A transformer's output coil is wound in two layers from one length of 1.37 mm wire, and this part gives the second layer a smooth bed over the first. The first layer measures about 42.0 x 32.7 mm outside, with 7 mm corners, between flanges 75.6 mm apart at their closest. Take the middle between the flanges as datum.

At 32.5 mm to the right the wire climbs from the first layer to the second at a rear corner: the lower one on one coil, the upper one on its opposite-handed partner. At the left end, sleeved leads of 3.2 mm diameter rise at the middle of the front, from 34 mm outward. The same part should serve both coils, 40,000 a year in all. Only 12 V acts across it, at up to about 95 °C.

With 12 V across it, this film has a mechanical job, and one ply of 0.2 mm polyester is enough. It is cut from the roll, 75.4 mm wide, so it lies between the flanges with at least 0.1 mm free at each end. It goes once round and ends in a 0.2 mm butt gap at the rear, because a lap would put a ridge under the second layer.

The right end is cut back 8 mm across the whole rear and round both rear corners. The wire can then climb at the upper or the lower corner, so one blank fits both hands of coil. The cut starts 29.7 mm from the middle, about 2 mm before the climbing wire.

At the left end a relief 10 mm wide and 4 mm deep lets the thick sleeves rise at the front without lifting the film's edge.

The model, in CadQuery:

```python
"""Layer film. The origin is the middle between the flanges; the coil's right end is toward +Z, its front toward -X and its top toward +Y."""

import cadquery as cq

CORE_L = 120
YOKE = 20
LEG = 19
SHEETS = 54
STACKED = 0.52  # a sheet with its coat and burr; the stack is built to height, with a sheet more or less if the strip asks it
STACK = STACKED * SHEETS
FLANGE_W = 49
FLANGE_H = 37.8
FLANGE_T = 1.6
END_PLAY = 0.4
BORE_PLAY = 0.25
TUBE_WALL = 1.6
TUBE_R = 2
SPAN = CORE_L - 2 * (YOKE + END_PLAY + FLANGE_T)
TUBE_X, TUBE_Y = STACK / 2 + BORE_PLAY + TUBE_WALL, LEG / 2 + BORE_PLAY + TUBE_WALL
FINE_PITCH = 0.48
LAYERS = 6
BARRIER_T = 0.23
WRAPS = 3
WRAP_GAP = 0.02
FILM_T, FILM_W, SEAM = 0.2, SPAN - 0.6, 0.2
NOTCH_L, NOTCH_PAST = 8, 1  # where the wire climbs through the film
RELIEF_W, RELIEF_L = 10, 4
HEAVY = 1.37
CORNER_X, CORNER_Y = TUBE_X - TUBE_R, TUBE_Y - TUBE_R
BUILD = LAYERS * FINE_PITCH
PLY = BARRIER_T + WRAP_GAP
PRIMARY_R = TUBE_R + BUILD
INNER_R = PRIMARY_R + WRAPS * PLY - WRAP_GAP + HEAVY / 2
FILM_R = INNER_R + (HEAVY + FILM_T) / 2
FILM_FACE = -(CORNER_X + FILM_R + FILM_T / 2)


def wrap(r):
    """A block with the outline of a wrap of corner radius r. The insulation under the first layer laps at the rear and lifts it by PLY."""
    return (
        cq.Workplane("XY", origin=(PLY / 2, 0, 0))
        .box(2 * (CORNER_X + r) + PLY, 2 * (CORNER_Y + r), FILM_W)
        .edges("|Z")
        .fillet(r)
    )


film = wrap(FILM_R + FILM_T / 2).cut(wrap(FILM_R - FILM_T / 2))

seam = cq.Workplane("XY", origin=(CORNER_X, 0, 0)).box(
    FLANGE_W, SEAM, 2 * FILM_W, centered=(False, True, True)
)
notch = cq.Workplane(
    "XY", origin=(CORNER_X + PLY - NOTCH_PAST, 0, FILM_W / 2 - NOTCH_L)
).box(FLANGE_W, FLANGE_H, NOTCH_L, centered=(False, True, False))
relief = cq.Workplane("XY", origin=(FILM_FACE, 0, -FILM_W / 2)).box(
    RELIEF_W, RELIEF_W, RELIEF_L, centered=(True, True, False)
)

result = film.cut(seam).cut(notch).cut(relief)
```
